Between the two planetary stages of a hand prosthesis's reducer sits a lock, whose output is a steel cam. This part takes the cam's turning on to the second stage's planets.

Places along the axis, from the cam's output face:
- Cam: 2.00 mm bore, from -2.9 to 0. The part must be fixed in it.
- Behind the cam, the first stage's carrier, from -4.35 to -2.95, has a 2.1 mm bore and should be centred on the part, free to turn by some degrees.
- A thrust washer with a 4.6 mm bore, from 0.05 to 0.35, goes over the part.
- Three planets, from 0.45 to 2.95, on a radius of 5.85 mm: module 0.3, 29 teeth, profile shift -0.4. The fixed ring has 68 teeth, and the stage must reduce 7.8 to 1.
- The next carrier's face is at 3.05.
- Torque up to 80 N mm, about 1,200 rpm, in grease.

A ratio of 7.8 with a 68-tooth ring asks for 68 / 6.8 = 10 teeth. So few would be undercut, so they get a profile shift of +0.4, which matches the planets' -0.4 and keeps the 5.85 mm radius. The tips are trimmed to 3.78 mm so that they don't harden to brittle edges; they also pass the washer.

Gear and shank are one piece, since a gear with a root of 2.5 mm has no room for a bore. The 2.02 mm shank is pressed into the cam and runs on to 4.25 mm, where it centres the carrier with 0.08 mm of play. At 80 N mm it twists at about 50 MPa. The tooth root stands above the shank, so the hob runs out freely and the gear's end forms the shoulder on the cam.

It is turned from 42CrMo4 with stock on the shank, hobbed, hardened to 52 HRC, and the shank is ground to its press fit.

The part in OpenSCAD (millimetres):

```openscad
// Second sun. Origin: the shank's free end; the cam's output face lies at z = 4.25, and Z points to the next carrier.

$fn = 120;
eps = 0.01;

SUN = [0.3, 10, 0.4];  // module, teeth, shift
BACKLASH = 0.08;  // in modules: off each gear's tooth
TOPPED = 0.1;  // in modules: off the pinions' tips, so that they can be hardened

PRESS = 0.02;
SLEEVE_FLOOR = 8;
RING_W = 2.7;
THRUST_T = 0.3;
DRUM_W = 4.4;
FIRST_RING_X = SLEEVE_FLOOR + THRUST_T;
DRUM_X = FIRST_RING_X + RING_W;
SECOND_RING_X = DRUM_X + DRUM_W + THRUST_T;
OUTPUT_CARRIER_X = SECOND_RING_X + RING_W;
PLANET_PIN = 2;
FIRST_CARRIER_T = 1.4;
CAM_X = DRUM_X + FIRST_CARRIER_T + 0.05;
CAM_T = 2.9;

SUN_TEETH_X = [CAM_X + CAM_T, OUTPUT_CARRIER_X - 0.1];
SUN_START_X = DRUM_X + 0.1;
SUN_EDGE = 0.15;

function polar(radius, angle) = radius * [cos(angle), sin(angle)];

function tip_d(gear) = gear[0] * (gear[1] + 2 + 2 * gear[2] - 2 * TOPPED * (gear[2] > 0 ? 1 : 0));

function root_r(gear) = gear[0] * (gear[1] / 2 - 1.25 + gear[2]);

// Centre of the circle through three points.
function arc_centre(a, b, c) =
    let (u = b - a, v = c - a)
    a + [v.y * (u * u) - u.y * (v * v), u.x * (v * v) - v.x * (u * u)] / (2 * cross(u, v));

// Points on the arc from a through b to c.
function arc(a, b, c, steps = 16) =
    let (
        m = arc_centre(a, b, c),
        r = norm(a - m),
        from = atan2(a.y - m.y, a.x - m.x),
        to = atan2(c.y - m.y, c.x - m.x)
    )
    [for (i = [0:steps]) m + polar(r, from + (to - from) * i / steps)];

// Points up one involute flank, from the base circle to just past the tip.
function tooth_flank(gear) =
    let (
        teeth = gear[1],
        shift = gear[2],
        pressure = 20,
        deg = 180 / PI,
        base = gear[0] * teeth / 2 * cos(pressure),
        high = tip_d(gear) / 2,
        half = (90 + (2 * shift * tan(pressure) - BACKLASH) * deg) / teeth + tan(pressure) * deg - pressure,
        radii = [base, base + 0.4 * (high - base), high],
        angles = [for (r = radii) let (roll = acos(min(base / r, 1))) half - tan(roll) * deg + roll],
        p = [for (i = [0:2]) polar(radii[i], angles[i])]
    )
    concat(arc(p[0], p[1], p[2]), [polar(high + eps, angles[2])]);

// A gear's face, with a tooth on +X.
module toothed(gear) {
    flank = tooth_flank(gear);
    circle(r = root_r(gear));
    for (k = [0:gear[1] - 1])
        rotate(k * 360 / gear[1])
            polygon(concat(
                [[0, 0]],
                [for (p = flank) [p.x, -p.y]],
                [for (i = [len(flank) - 1:-1:0]) flank[i]]
            ));
}

// What the hob takes from a blank between two heights.
module tooth_gaps(gear, z0, z1) {
    translate([0, 0, z0 - eps])
        linear_extrude(z1 - z0 + 2 * eps)
            difference() {
                circle(r = tip_d(gear) / 2 + 1);
                toothed(gear);
            }
}

// The shank and the toothed head, with a chamfer on each corner that stands out.
module sun_blank(shank_r, head_r, z0, z1, edge) {
    rotate_extrude()
        polygon([
            [0, 0],
            [shank_r - edge, 0],
            [shank_r, edge],
            [shank_r, z0],
            [head_r - edge, z0],
            [head_r, z0 + edge],
            [head_r, z1 - edge],
            [head_r - edge, z1],
            [0, z1]
        ]);
}

module second_sun() {
    z0 = SUN_TEETH_X[0] - SUN_START_X;
    z1 = SUN_TEETH_X[1] - SUN_START_X;
    difference() {
        sun_blank((PLANET_PIN + PRESS) / 2, tip_d(SUN) / 2, z0, z1, SUN_EDGE);
        tooth_gaps(SUN, z0, z1);
    }
}

second_sun();
```
